- Upper shell of a hinged wafer box, pushed outward by up to 10 N of squeezed foam.
- Datum: centre of its rim, open side up; y toward the hinge, z toward the base.
- Base rim: 120 mm square at z 0. Its rebate is 117.4 mm wide and 2 mm deep, with the front face at y -59.0.
- Hinge axis y 64.5, z 0. The base has two 5 mm balls at x 37.5, centres 8.0 mm apart, and a two-cheek eye at x -37.5, 6 mm over the cheeks, 4.4 mm bore. Its stalks are stiff, so this shell must do most of the springing.
- Catch ridge on the base: x 0, 11 mm wide, crest at y -61.2, z 2.2. The base's front wall springs in 0.5 mm.
- Base's thumb tab: x -34 to -6.5.
- A 3 mm pad, 113.5 mm square, lies inside and must stand 0.5 mm past the rim.
- Nothing below z -8; -20 to 60 °C; 20,000 a year.

Springy stalks and a snapping tongue need a plastic that takes high strain, so the shell is moulded in polycarbonate. The hollow is 2.5 mm deep, which lets the 3 mm pad stand 0.5 mm proud. A 2.5 mm top resists the foam and makes the shell 5 mm high.

A lip 1.8 mm deep enters the rebate with 0.2 mm of play at the sides. Its bevelled tip leads it past the sprung front wall.

The hinge stalks are 1.6 mm thick at the root and start in bays 1.3 mm deep. That makes them 5.8 mm long instead of 4.5 mm, about half as stiff. The bays leave 1.2 mm of wall behind them.

The tongue is 1.1 mm thick. A slot behind it starts 2 mm below the rim, so it bends over 5.7 mm up to the barb. The front wall gives 0.5 mm of the 1.0 mm overlap and the tongue the rest, at about 2.7% strain. Slides form the slot and the eye's bore.

The part in CadQuery (millimetres):

```python
"""Lid."""

from math import atan, degrees, radians, sqrt, tan
import cadquery as cq

side = 120
lid_h = 5
lid_wall = 2.5  # stiff against the foam's push
floor_t = 2.5  # the lid's top
draft = 1
corner_r = 2.5
edge_r = 1
inner_r = 1.5
floor_r = 0.6
sunk = 0.3  # how far lugs, ridge and tongue reach into the wall
lip_w = 1
lip_h = 1.8
lip_draft = 2
lip_lead = 0.6  # a bevel leads the lip past the sprung front wall
tab_from = 6.5
tab_to = 34
tab_peak = 9
tab_reach = 8.5
tab_r = 2.5
tab_t = 2
hinge_x = 37.5
hinge_back = 4.5
ball_r = 2.5
eye_w = 6
eye_r = 3.3
cheek_t = 2  # the eye is two cheeks, which spring as the balls do
eye_edge = 0.7  # spreads the balls as the hinge is snapped together
eye_bore = 4.4
ball_seat = 0.4  # how deep a ball sits in the bore, up to its flat
ball_preload = 0.18  # about 2.7 N on each seat, whose friction holds the lid part open
lid_stalk_t = 1.6
stalk_taper = 3  # evens out the strain along a stalk
stalk_h = 3.8
stalk_r = 0.6
stalk_out = 0.3  # a ball's stalk stands aside for the eye to pass
bay = 1.3  # the lid's stalks are rooted in bays of its wall, so that they are long and do most of the springing
tongue_w = 12
tongue_t = 1.1
tongue_gap = 1.4  # leaves 1 of overlap
tongue_drop = 5.5
tongue_free = 2  # depth of the slot behind the tongue
tongue_root = 4.5
tongue_taper = 5
tongue_r = 4
barb_w = 6
tooth_h = 1.3  # ridge and barb, before their crests are rounded
crest_r = 0.4
lead_in = 30
hold_angle = 40  # opens with 12 to 17 N at the tabs; a full stack pushes here with 3 to 5
front = -side / 2
hinge_y = side / 2 + hinge_back
ball_x = eye_w / 2 + sqrt(ball_r**2 - (eye_bore / 2) ** 2) - ball_preload
cheek_x = (eye_w - cheek_t) / 2
tongue_face = front - tongue_gap
ridge_drop = tooth_h / tan(radians(lead_in))
barb_drop = ridge_drop + (2 * tooth_h - tongue_gap) / tan(radians(hold_angle))


def rounded(width, height, radius):
    """Rectangle with rounded corners."""
    return cq.Sketch().rect(width, height).vertices().fillet(radius)


def make_stalk(thickness, length):
    """Springy blade from the rear wall out to the hinge axis, which is x."""
    root = -length - sunk
    wide = thickness / 2
    narrow = wide + root * tan(radians(stalk_taper))
    outline = (
        cq.Workplane("YZ")
        .polyline([(root, 0), (root, -stalk_h), (stalk_r + sunk - length, -stalk_h), (0, stalk_r - ball_r), (0, 0)])
        .close()
        .extrude(thickness, both=True)
    )
    return (
        cq.Workplane("XY")
        .polyline([(-wide, root), (wide, root), (narrow, 0), (-narrow, 0)])
        .close()
        .extrude(-stalk_h, taper=draft / 2)
        .intersect(outline)
    )


def make_eye(stalk_t, stalk_l):
    """Two bored cheeks, each on its stalk."""
    return (
        cq.Workplane("YZ", origin=(cheek_x - cheek_t / 2, 0, 0))
        .circle(eye_r)
        .extrude(cheek_t)
        .edges(">X")
        .fillet(eye_edge)
        .union(make_stalk(stalk_t, stalk_l).translate((cheek_x, 0, 0)))
        .cut(cq.Workplane("YZ").circle(eye_bore / 2).extrude(eye_w / 2, both=True))
        .mirror("YZ", union=True)
    )


def make_balls(stalk_t, stalk_l):
    """Two balls on stalks, their flats facing each other."""
    flat_x = eye_w / 2 - ball_seat - ball_preload
    return (
        cq.Workplane("XY")
        .sphere(ball_r, direct=cq.Vector(1, 0, 0))
        .translate((ball_x, 0, 0))
        .union(make_stalk(stalk_t, stalk_l).translate((ball_x + stalk_out, 0, 0)))
        .intersect(cq.Workplane("YZ", origin=(flat_x, 0, 0)).rect(side, side).extrude(side))
        .mirror("YZ", union=True)
    )


def make_hollow(height, wall):
    """The room inside a shell, from the rim down."""
    return (
        cq.Workplane("XY")
        .placeSketch(rounded(side - 2 * wall, side - 2 * wall, inner_r))
        .extrude(floor_t - height, taper=draft)
        .faces("<Z")
        .edges()
        .fillet(floor_r)
    )


def make_shell(height, wall, stalk_t, bay_depth):
    """Tray with thumb tab and hinge halves, open side up, its rim in z = 0."""
    stalk_l = hinge_back + bay_depth
    shell = (
        cq.Workplane("XY")
        .placeSketch(rounded(side, side, corner_r))
        .extrude(-height, taper=draft)
        .faces("<Z")
        .edges()
        .fillet(edge_r)
    )
    tab = (
        cq.Sketch()
        .polygon([(tab_from, front + sunk), (tab_from, front), (tab_peak, front - tab_reach),
                  (tab_to, front), (tab_to, front + sunk), (tab_from, front + sunk)])
        .vertices("<Y")
        .fillet(tab_r)
    )
    shell = shell.union(cq.Workplane("XY").placeSketch(tab).extrude(-tab_t, taper=draft))
    for x, stalk_x in ((hinge_x, cheek_x), (-hinge_x, ball_x + stalk_out)):
        shell = shell.cut(
            cq.Workplane("XY", origin=(x, hinge_y, 0))
            .placeSketch(rounded(2 * (stalk_x + bay_depth) + stalk_t, 2 * stalk_l, stalk_r - sunk))
            .extrude(-height, taper=-draft)
        )
    shell = shell.union(make_eye(stalk_t, stalk_l).translate((hinge_x, hinge_y, 0)))
    shell = shell.union(make_balls(stalk_t, stalk_l).translate((-hinge_x, hinge_y, 0)))
    root_y = hinge_y - stalk_l
    roots = cq.selectors.BoxSelector(
        (-side, root_y - 0.2, -stalk_h / 2 - 0.2), (side, root_y + 0.2, -stalk_h / 2 + 0.2)
    )
    return shell.edges(roots).fillet(stalk_r).cut(make_hollow(height, wall))


def make_tooth(width):
    """Ridge or barb: its crest points to -y, its lead-in faces up and its holding face down."""
    rise = tooth_h + sunk
    profile = (
        cq.Sketch()
        .polygon([(0, 0), (rise, -rise / tan(radians(hold_angle))), (rise, ridge_drop), (tooth_h, ridge_drop), (0, 0)])
        .vertices("<X")
        .fillet(crest_r)
    )
    return cq.Workplane("YZ").placeSketch(profile).extrude(width / 2, both=True)


def make_tongue():
    """Rounded tongue with its barb, hung from the lid's front wall."""
    back = tongue_face - tongue_t
    lean = tongue_drop * tan(radians(draft / 2))
    root = front + sunk
    slot_end = tongue_gap / 2 - tongue_free  # where the slot's round bottom begins
    tongue = (
        cq.Workplane("YZ")
        .moveTo(back, 0)
        .lineTo(back + lean, -tongue_free - sunk)
        .lineTo(root, -tongue_root)
        .lineTo(root, 0)
        .lineTo(front, 0)
        .lineTo(front, slot_end)
        .threePointArc((front - tongue_gap / 2, -tongue_free), (tongue_face, slot_end))
        .lineTo(tongue_face, 0)
        .lineTo(tongue_face - lean, tongue_drop)
        .lineTo(back + lean, tongue_drop)
        .close()
        .extrude(tongue_w / 2, both=True)
    )
    barb = (
        make_tooth(barb_w)
        .rotate((0, 0, 0), (0, 0, 1), 180)
        .translate((0, tongue_face + tooth_h, barb_drop))
    )
    wide = tongue_w / 2
    top = wide - tongue_drop * tan(radians(tongue_taper))
    bottom = wide - lid_h * tan(radians(tongue_taper))
    outline = (
        cq.Sketch()
        .polygon([(-wide, 0), (-bottom, -lid_h), (bottom, -lid_h), (wide, 0),
                  (top, tongue_drop), (-top, tongue_drop), (-wide, 0)])
        .vertices(">Y")
        .fillet(tongue_r)
    )
    return tongue.union(barb).intersect(cq.Workplane("XZ").placeSketch(outline).extrude(side))


def make_lip():
    """Drafted rim that enters the base, bevelled outside."""
    inside = side - 2 * lid_wall
    bevel = degrees(atan(tan(radians(lead_in)) + tan(radians(lip_draft))))
    room = (
        cq.Workplane("XY")
        .placeSketch(rounded(inside, inside, inner_r))
        .extrude(lip_h, taper=-lip_draft)
    )
    return (
        cq.Workplane("XY")
        .placeSketch(rounded(inside + 2 * lip_w, inside + 2 * lip_w, inner_r + lip_w / 2))
        .extrude(lip_h - lip_lead, taper=lip_draft)
        .faces(">Z")
        .wires()
        .toPending()
        .extrude(lip_lead, taper=bevel)
        .cut(room)
    )


result = make_shell(lid_h, lid_wall, lid_stalk_t, bay).union(make_lip()).union(make_tongue())
```
